- Closes the main bore of a water mixing valve and carries its control parts. Blend rises inside it, turns over the top of an inner sleeve and must leave sideways into the body.
- Datum: the body's top face.
- Body: M76×1.5 thread down to 16 below, under an O-ring bore of 77; outlet gallery 16–33 below; 68 mm sealing land 33–46 below, for a 2.5 mm O-ring.
- Liner: M56×1, screwed in from below, its end 39 below. It clamps a sleeve flange 54.5 across and 2 thick; the sleeve's pilot is 50.77.
- Sleeve 48 across, up to 75 above. Thermostat 30 across inside it.
- Control cap: M33×1.5 with O-ring bore 34, seated 128 above.
- A 42.2 mm pipe rises 73.3 from the axis.
- 8.6 bar, 82 °C, drinking water. Removed yearly with a wrench.
- 1,500 a year.

Pressure on the 77 mm sealing bore lifts this part with 4657 mm² × 0.86 = 4.0 kN, which the M76 thread takes easily. The shape is a plain bell, 87 mm outside with 5 mm walls, so one round core makes the inside. It is sand cast in phosphor bronze and turned in two chuckings. At 87 mm it clears the neighbouring pipe by 8.7 mm.

A 57 mm hexagon on top takes the wrench and gives the control cap's port thick metal.

Below the thread the spigot runs on to 47 mm below the datum, at 67.6 diameter. That is 0.4 under the body's land, so the O-ring at 40 does the touching. Four windows, 15 high, are milled through the spigot level with the outlet gallery, leaving posts about 8 mm wide.

The socket for the liner ends in a flat face and a 50.8 bore. The face clamps the sleeve's flange and the bore centres it.

CAD program (FreeCAD, mm):

```python
"""Dome."""

import FreeCAD as App
import Part
from FreeCAD import Vector
from math import cos, radians, tan

DOME_M = (76, 1.5)
CONTROL_M = (33, 1.5)
LINER_M = (56, 1)
GLAND = 2
GROOVE = 3.5
NECK, UNDERCUT, COUNTERBORE = 5, 1.5, 5.5  # where the ring's groove ends under a shoulder, its depth, and the bore that it seals in
MOUTH = 0.8
EDGE, LEAD = 0.4, 1  # broken edge, thread chamfer
WALL = 5
BLEND = 3
BARREL_D = 87
LAND_1 = (68, -33, -46)
LAND_PLAY = 0.4  # the centre section hangs on the dome's thread, and only its O-rings touch the lands
DOME_SIDE, DOME_R, DOME_TOP, DOME_AF = 85, 22, 128, 57
DOME_THREAD, SPIGOT_BORE, SPIGOT_END = 16, 60, -47
SOCKET_TOP, DOME_RING_Z, DOME_NECK_Z = -37, -40, 110
WAIST_Z, WAIST_H, WAIST_WINDOWS, WAIST_SAW, WAIST_AT = -24.5, 15, 4, 63, 50  # windows from the dome into the top gallery
BORE = 50.8

ORIGIN, Z_AXIS = Vector(0, 0, 0), Vector(0, 0, 1)


def neck(thread):
    return thread[0] - 2 * UNDERCUT


def corners(af):
    return af / cos(radians(30))


def turned(*profile):
    """A solid of revolution about z from (diameter, z) points."""
    points = [Vector(d / 2, 0, z) for d, z in profile]
    return Part.Face(Part.makePolygon(points + points[:1])).revolve(ORIGIN, Z_AXIS, 360)


def spigot(thread, length):
    """Profile under a shoulder at z = 0: a collar, the groove for an O-ring, then the thread."""
    d, collar = thread[0], neck(thread) + 2 * GLAND - 0.2
    return [(collar, 0), (collar, GROOVE - NECK), (neck(thread), GROOVE - NECK), (neck(thread), -NECK), (d - LEAD, -NECK), (d, -NECK - LEAD / 2),
            (d, LEAD - length), (d - 2 * LEAD, -length)]


def port(thread, depth):
    """Profile of the hole that takes such a spigot: lead-in, sealing bore and thread."""
    bore = neck(thread) + 2 * GLAND
    return [(bore + 2 * MOUTH, 0), (bore, -MOUTH / tan(radians(30))), (bore, -COUNTERBORE), (thread[0], -COUNTERBORE), (thread[0], -depth)]


def groove(d, root, z, width):
    return [(d, z + width / 2), (root, z + width / 2), (root, z - width / 2), (d, z - width / 2)]


def revolved(profile):
    """The solid between a profile of (diameter, z) points and the z axis."""
    return turned((0, profile[0][1]), *profile, (0, profile[-1][1]))


DOME_FOOT = LAND_1[0] - LAND_PLAY
DOME_SPIGOT = [*spigot(DOME_M, DOME_THREAD), (DOME_FOOT, -DOME_THREAD), *groove(DOME_FOOT, LAND_1[0] - 2 * GLAND, DOME_RING_Z, GROOVE),
               (DOME_FOOT, SPIGOT_END + LEAD), (DOME_FOOT - 2 * LEAD, SPIGOT_END)]
DOME_CROWN = [(corners(DOME_AF) - 4, DOME_TOP), (corners(DOME_AF), DOME_TOP - 2)]
DOME_SOCKET = [(LINER_M[0] + LEAD, SPIGOT_END), (LINER_M[0], SPIGOT_END + LEAD / 2), (LINER_M[0], SOCKET_TOP - 2.5), (LINER_M[0] + EDGE, SOCKET_TOP - 2.5),
               (LINER_M[0] + EDGE, SOCKET_TOP), (BORE + LEAD, SOCKET_TOP), (BORE, SOCKET_TOP + LEAD / 2), (BORE, LAND_1[1] + 1)]


def dome_outside():
    """The dome above its shoulder."""
    corner = Vector(corners(DOME_AF) / 2, 0, DOME_SIDE)
    hexagon = Part.makePolygon([App.Rotation(Z_AXIS, 60 * i).multVec(corner) for i in range(6)] + [corner])
    head = Part.Face(hexagon).extrude(Vector(0, 0, DOME_TOP - DOME_SIDE))
    head = head.makeFillet(BLEND, [e for e in head.Edges if e.BoundBox.ZLength > 1])

    body = Part.makeCylinder(BARREL_D / 2, DOME_SIDE + DOME_R)
    body = body.makeFillet(DOME_R, [e for e in body.Edges if e.CenterOfMass.z > DOME_SIDE])
    body = body.fuse(head)
    return body.makeFillet(2, [e for e in body.Edges if DOME_SIDE + DOME_R - 5 < e.CenterOfMass.z < DOME_SIDE + DOME_R])


def dome_room():
    """The cored room, a plain bell."""
    inner, roof = BARREL_D / 2 - WALL, DOME_SIDE + DOME_R - WALL
    shoulder = DOME_R - WALL
    floor, bore = LAND_1[1], SPIGOT_BORE / 2
    bulge = 1 - cos(radians(45))
    core = Part.makePolygon([
        Vector(inner - shoulder, 0, roof),
        Vector(inner - shoulder - 1, 0, roof),
        Vector(CONTROL_M[0] / 2 + 1, 0, DOME_NECK_Z),
        Vector(0, 0, DOME_NECK_Z),
        Vector(0, 0, floor),
        Vector(bore - BLEND, 0, floor),
    ])
    floor_arc = Part.Arc(
        Vector(bore - BLEND, 0, floor),
        Vector(bore - BLEND * bulge, 0, floor + BLEND * bulge),
        Vector(bore, 0, floor + BLEND),
    ).toShape()
    side = Part.makePolygon([
        Vector(bore, 0, floor + BLEND),
        Vector(bore, 0, 0),
        Vector(inner, 0, inner - bore),
        Vector(inner, 0, roof - shoulder),
    ])
    roof_arc = Part.Arc(
        Vector(inner, 0, roof - shoulder),
        Vector(inner - shoulder * bulge, 0, roof - shoulder * bulge),
        Vector(inner - shoulder, 0, roof),
    ).toShape()
    wire = Part.Wire([*core.Edges, floor_arc, *side.Edges, roof_arc])
    return Part.Face(wire).revolve(ORIGIN, Z_AXIS, 360)


def make_dome():
    dome = dome_outside().fuse(revolved(DOME_SPIGOT))
    dome = dome.cut(dome_room())
    dome = dome.cut(turned(*DOME_CROWN, (corners(DOME_AF), DOME_TOP)))
    dome = dome.cut(revolved(DOME_SOCKET))
    window = Part.makeCylinder(WAIST_SAW / 2, WAIST_H, Vector(WAIST_AT, 0, WAIST_Z - WAIST_H / 2))
    for i in range(WAIST_WINDOWS):
        dome = dome.cut(window.rotated(ORIGIN, Z_AXIS, 45 + i * 360 / WAIST_WINDOWS))
    return dome.cut(revolved(port(CONTROL_M, DOME_TOP - DOME_NECK_Z + 1)).translated(Vector(0, 0, DOME_TOP)))


result = make_dome()
Part.show(result)
```
